- Gives a sheet steel coolant tank a threaded port. One port takes the drain plug, another the sight glass.
- Datum: the tank wall's outer face and the port's axis.
- The wall is 1.9 mm thick and has an 18 mm hole on that axis.
- Plug and sight glass have G3/8 threads 10 mm long. Their bonded seals sit under a 24 mm collar and need a flat face.
- The lower port's axis is 23 mm above the tank's bottom edge.
- Load: the tightening of the plug; the coolant stands only about 0.1 m above the port.
- Water-based coolant, inside and out.
- 600 a year.

A sheet of 1.9 mm holds hardly one and a half turns of G3/8, so the thread needs a body of its own. A piece of round bar 14 mm long takes the plug's 10 mm of thread with 4 mm to spare, so the collar seals before the plug runs out of thread.

At 30 mm diameter its end face carries the whole 24 mm collar. The body also covers the wall's 18 mm hole by 6 mm all round, which leaves a seat for a continuous weld. On the lower port it ends 8 mm above the tank's edge.

S235 welds to the tank without care. The piece is turned from bar: faced, drilled and tapped right through in one clamping, then parted off at 14 mm. The faced end points outward, smooth and square to the thread, because a bonded seal would leak on a sawn face; the parted end goes against the tank. It is coated together with the tank.

The part in OpenSCAD (millimetres):

```openscad
// Tank socket.

$fn = 96;

eps = 0.01;

tank_socket = [30, 14];  // diameter, length
g3_8 = 16.66;            // G3/8 port

module tank_socket() {
    difference() {
        cylinder(d = tank_socket[0], h = tank_socket[1]);
        // G3/8 port
        translate([0, 0, -eps])
            cylinder(d = g3_8, h = tank_socket[1] + 2 * eps);
    }
}

tank_socket();
```
